- Long inner shaft that carries the gripper's twisting drive through a robot's forearm; 1,000 a year.
- Everything on it has a 15 mm bore, slides on, and is clamped end to end. From the rear: bearing 5 mm, ring 4, driven wheel 16, tube 429, bearing 4, tube 429, bearing 5, shim 1, mitre gear 12.
- Wheel and mitre gear each take a 5 × 5 × 10 mm square-ended key at mid-length.
- The clamping washers are 19 mm across, with a hole for M5.
- The tubes are steel, 17 mm outside, with their bore eased to 15.2 mm.
- Torque: 14 N m continuous, 33 N m peak, reversing.
- Speed: up to 1,980 rpm. The outer bearings stand 887 mm apart.
- Oil at the rear, grease in front.

The stack adds up to 905 mm. The shaft is 904.5, so the end screws clamp the stack first. Tightening shortens the thin tubes by 0.09 mm per kN and stretches the shaft by 0.025, so the 0.5 mm is used up at about 4 kN. The rest of an M5 screw's 7 kN or so lands on the shaft's ends. The 4 kN left on the stack is clamp enough, as the keys carry the torque.

With every part bored 15 mm, the shaft can be one plain diameter. It is 42CrMo4 bar, bought tempered and ground, then only faced, tapped and given two keyseats. No shoulders means no turning along its length.

Over 887 mm a bare 15 mm shaft whirls at about 2,300 rpm, too near 1,980. The bearing between the two tubes halves the span and raises that about fourfold.

The keyseats are 3 mm deep and centred at 16.5 and 898.5 mm. They are 13 mm long for a 10 mm key, as the cutter leaves round corners. The front one runs out at the shaft's end. At 33 N m each key carries 4.4 kN, about 170 MPa on the 2.6 mm high wall of its seat. Even on a 12 mm core the torsion is about 100 MPa. Each end has an M5 thread 10 mm deep.

CAD program (OpenSCAD, mm):

```openscad
// Twist shaft.

$fn = 96;

PITCH = 0.8;  // M5
POINT = tan(20) / 2;  // length of a 140 degree drill point, in diameters
EDGE = 0.4;  // chamfer on turned and cut edges
BEARING_FIT = 0.01;  // interference of a pressed bearing ring, and play of one that slides; no bearing has both rings pressed
RUN_OUT = 2.5;  // a blind thread is drilled so many pitches deeper

// DIN 6885 B 5 x 5 x 10, square-ended, so that its whole length bears
KEY_W = 5;
KEY_L = 10;
KEY_SEAT = 3;
KEY_R = 1.5;

TWIST_SHAFT_D = 15;
TWIST_SHAFT_END = 904.5;
TWIST_SHAFT_KEYS = [16.5, 898.5];

// clamps a gear on its shaft's end
END_BOLT_SIZE = 5;
END_BOLT_LENGTH = 10;
END_BOLT_GRIP = 2;

eps = 0.01;

// A round piece along z from 0, chamfered at both ends.
module turn(d, end, edge = EDGE) {
    r = d / 2;
    rotate_extrude()
        polygon([
            [0, 0], [r - edge, 0], [r, edge],
            [r, end - edge], [r - edge, end], [0, end]
        ]);
}

module keyseats(d, spots) {
    for (z = spots)
        translate([d / 2 - KEY_SEAT, 0, z])
            rotate([90, 0, 90])
                linear_extrude(KEY_W)
                    offset(r = KEY_R)
                        square([KEY_W - 2 * KEY_R, KEY_L], center = true);
}

// Blind tapped hole, down from z = 0.
module end_hole() {
    r = END_BOLT_SIZE / 2;
    core = END_BOLT_SIZE - PITCH;
    depth = ceil(END_BOLT_LENGTH - END_BOLT_GRIP + 2 * PITCH);
    drilled = depth + RUN_OUT * PITCH;
    rotate_extrude()
        polygon([
            [0, eps], [r, eps], [r, -depth],
            [core / 2, -depth], [core / 2, -drilled],
            [0, -drilled - POINT * core]
        ]);
}

difference() {
    turn(TWIST_SHAFT_D - BEARING_FIT, TWIST_SHAFT_END);
    keyseats(TWIST_SHAFT_D, TWIST_SHAFT_KEYS);
    translate([0, 0, TWIST_SHAFT_END]) end_hole();
    mirror([0, 0, 1]) end_hole();
}
```
